- Hides the cable coupling inside a robot's console and keeps hands out from the front and sides.
- Datum: the cabinet wall's outer face, the console's centreline, and the underside of its deck.
- Frame: two flat cheeks, outer faces ±108 mm from the centreline, reaching 193 mm from the wall and 150 below the deck. Each has M5 threads 29 and 163 mm from the wall, at 27 and 123 below the deck.
- Deck: 230 mm wide, 251 deep, front corners of 53 mm radius. The cover stays under it.
- The robot's cable comes in at the front on the centreline, its middle 12 mm below the deck. Its 21 mm plug must pass with the cover in place.
- A second cable leaves downward.
- No load but knocks. 100 a year.

Nothing loads this part except a passing elbow, so it is one strip of 2 mm S235 bent into a U, laser cut, tumbled and powder coated.

Its sides lie flat on the cheeks, which makes it 220 mm wide. The front stands 246 mm from the wall, and the corners are rolled to 48 mm outside, so the deck overhangs evenly by 5 mm. The sheet starts 1 mm off the wall and 0.5 mm below the deck, so that neither has to be matched. It is 155.5 mm high and just hides the frame's lower edge. The bottom stays open for the second cable.

Eight 5.5 mm holes take the M5 screws. A notch in the upper front edge, 40 mm wide and reaching 24 below the deck, passes the plug, whose lower side lies at 22.5.

The model, in FreeCAD:

```python
"""Console cover, where it stands on the cabinet: the origin is on the floor under the cabinet's middle, with z up.
The wall's outer face is x = 597, the console's centreline y = 240, and the underside of its deck z = 876."""

import FreeCAD as App
import Part
from FreeCAD import Vector

LENGTH = 1200
SETBACK = 3
END_X = LENGTH / 2 - SETBACK
ROW_Z = (849, 753)
COVER_T = 2
CONSOLE_Y, CONSOLE_W, CONSOLE_Z, CONSOLE_OUT, CONSOLE_NOSE = 240, 220, (720, 876), 248, 48
CONSOLE_SCREW_X = (626, 760)
CLEARANCE = {3: 3.4, 4: 4.5, 5: 5.5, 6: 6.6, 8: 9, 10: 11}
X, Y, Z = Vector(1, 0, 0), Vector(0, 1, 0), Vector(0, 0, 1)


def rounded(box, r, along, beyond):
    """The box with its edges along an axis rounded, where they lie beyond the given x."""
    edges = [e for e in box.Edges
             if e.tangentAt(e.FirstParameter).cross(along).Length < 1e-6 and e.CenterOfMass.x > beyond]
    return box.makeFillet(r, edges)


nose, w = LENGTH / 2 + CONSOLE_OUT - 5, CONSOLE_W / 2
back = END_X + 1
height = CONSOLE_Z[1] - CONSOLE_Z[0] - 0.5

# bent sheet, open to the wall, at the top and at the bottom
outside = Part.makeBox(nose - back, 2 * w, height, Vector(back, CONSOLE_Y - w, CONSOLE_Z[0]))
outside = rounded(outside, CONSOLE_NOSE, Z, nose - 1)
inside = Part.makeBox(nose - COVER_T - back + 1, 2 * (w - COVER_T), height + 2,
                      Vector(back - 1, CONSOLE_Y - w + COVER_T, CONSOLE_Z[0] - 1))
inside = rounded(inside, CONSOLE_NOSE - COVER_T, Z, nose - COVER_T - 1)
cover = outside.cut(inside)

# each screw axis runs through both sides
CONSOLE_SCREWS = [Part.makeCylinder(CLEARANCE[5] / 2, CONSOLE_W + 2, Vector(x, CONSOLE_Y - w - 1, z), Y)
                  for x in CONSOLE_SCREW_X for z in ROW_Z]
cover = cover.cut(CONSOLE_SCREWS)

# way in for the robot cable and its plug
opening = Part.makeBox(COVER_T + 2, 40, 48, Vector(nose - COVER_T - 1, CONSOLE_Y - 40 / 2, CONSOLE_Z[1] - 48 / 2))
cover = cover.cut(rounded(opening, 8, X, back))

result = cover.removeSplitter()
Part.show(result)
```
